This is the cylindrical wall of a rinse and drying bowl, whose axis falls 10° rearward. From the mouth's plane, a 5 mm front plate with a 252.2 mm hole sits flush, and the back, 246 mm inside, joins 207 mm behind; two pads of 36 × 162 mm for water and gas are let in, centred 110 mm behind at 65° and 130° anticlockwise from the right, and a drain trough, 32 × 104 mm inside with 6 mm walls, is centred 147 mm behind at the bottom; a heater covers the right side, 45° up and down. The door's 240 mm plug enters by 17 mm, and its seal, centred 8 mm behind the plane, swells by up to 5 mm at 2.4 bar and must lock the door there; the wall meets deionised water and gas at up to 82 °C, and 300 are made yearly.

Deionised water calls for electropolished 316L. The shell is 3 mm sheet, rolled to a 246 bore and seam welded; its openings are laser-cut only then. Cut while flat, each pad's opening would leave 207 - 162.2 = 45 of the length to bend, and the sheet would kink there in the rolls. The seam lies on the left, where there is neither opening nor heater.

Welding pulls a thin shell out of round, and the door's lock needs an even gap. So the mouth is turned after the bowl is welded, to 247 over 20 of depth. That leaves 3.5 round the plug. A channel 6 wide and 1 deep lies opposite the seal, which swells across the gap and into it, so the door is held by shape and not by friction alone. Under the channel 1.5 of wall remain: 0.24 MPa × 124.5 / 1.5 = 20 MPa of hoop stress at most.

The pads' openings are 0.2 larger than the pads, for butt welds flush with the bore. The drain opening matches the trough's inside.

CAD program (build123d, mm):

```python
"""Bowl shell. Seen from the front, x is to the right and y up; z points out of the mouth along the axis.
z = 0 is the door's outer face, 21 in front of the mouth's plane."""

import math
from build123d import *

DOOR_T = 20
BREAK = 1
BLOCK_T = 21
GROOVE_FROM = 3
GROOVE_W = 12
MOUTH_D, MOUTH_L, CHANNEL_W, CHANNEL_DEPTH = 247, 20, 6, 1
SEAL_Z = -DOOR_T - GROOVE_FROM - GROOVE_W / 2
BOWL_BORE, BOWL_WALL, MOUTH_Z, SHELL_END = 246, 3, -BLOCK_T, -228
BOWL_R, WELD_PLAY = BOWL_BORE / 2 + BOWL_WALL, 0.2
MANIFOLD_L, MANIFOLD_W, MANIFOLD_Z = 162, 36, -131
WATER_ANGLE, GAS_ANGLE, DRAIN_ANGLE = 65, 130, 270
TROUGH_Y = 37
TROUGH_L = 116
TROUGH_W = 44
TROUGH_WALL = 6
Z = Vector(0, 0, 1)
ON_BASE = (Align.CENTER, Align.CENTER, Align.MIN)
CUT = Mode.SUBTRACT


def boss(points, along, diameter, length, mode=Mode.ADD):
    with Locations(*[Plane(Vector(p), z_dir=along) for p in points]):
        Cylinder(diameter / 2, length, align=ON_BASE, mode=mode)


def drill(points, along, diameter, depth):
    boss(points, along, diameter, depth, CUT)


def lead_in(points, along, diameter, width=BREAK, angle=90):
    """Chamfers the mouths of holes."""
    with Locations(*[Plane(Vector(p), z_dir=along) for p in points]):
        Cone(diameter / 2 + width, diameter / 2 - width, 2 * width / math.tan(math.radians(angle / 2)), align=ON_BASE, mode=CUT)


def outline(points):
    """A face through corners (x, y) or (x, y, radius)."""
    face = Face(Wire.make_polygon([p[:2] for p in points]))
    for x, y, *radius in points:
        if radius:
            face = face.fillet_2d(radius[0], [face.vertices().sort_by_distance((x, y, 0))[0]])
    return face


def oblong(x, y, width, length, *radius):
    return outline([(x + sx * width / 2, y + sy * length / 2, *radius) for sx, sy in ((-1, -1), (1, -1), (1, 1), (-1, 1))])


def prism(face, start, end, plane=Plane.XY, mode=Mode.ADD):
    """A sketch on a plane, extruded between two distances from it."""
    extrude(plane.offset(start) * face, abs(end - start), dir=plane.z_dir * math.copysign(1, end - start), mode=mode)


def turned(profile, mode=Mode.ADD):
    """A profile (radius, z), revolved about z."""
    revolve(Plane.XZ * outline(profile), Axis.Z, mode=mode)


PAD_WINDOW = (0, 0, MANIFOLD_W + WELD_PLAY, MANIFOLD_L + WELD_PLAY, 3)
TROUGH_ROOM = (0, TROUGH_Y, TROUGH_W - 2 * TROUGH_WALL, TROUGH_L - 2 * TROUGH_WALL, 8.5)


def on_bowl(angle):
    """Where a pad lies: x across it, y to the rear, z outward from the axis."""
    return Rot(0, 0, angle - 90) * Pos(0, 0, MANIFOLD_Z) * Rot(-90, 0, 0)


with BuildPart() as p:
    turned([(BOWL_BORE / 2, MOUTH_Z), (BOWL_R, MOUTH_Z), (BOWL_R, SHELL_END), (BOWL_BORE / 2, SHELL_END)])
    drill([(0, 0, MOUTH_Z)], -Z, MOUTH_D, MOUTH_L)
    lead_in([(0, 0, MOUTH_Z)], -Z, MOUTH_D)
    drill([(0, 0, SEAL_Z - CHANNEL_W / 2)], Z, MOUTH_D + 2 * CHANNEL_DEPTH, CHANNEL_W)  # the swollen seal locks the door here
    for angle in (WATER_ANGLE, GAS_ANGLE):
        prism(oblong(*PAD_WINDOW), 0, BOWL_R, Plane(on_bowl(angle)), CUT)
    prism(oblong(*TROUGH_ROOM), 0, BOWL_R, Plane(on_bowl(DRAIN_ANGLE)), CUT)

result = p.part
```
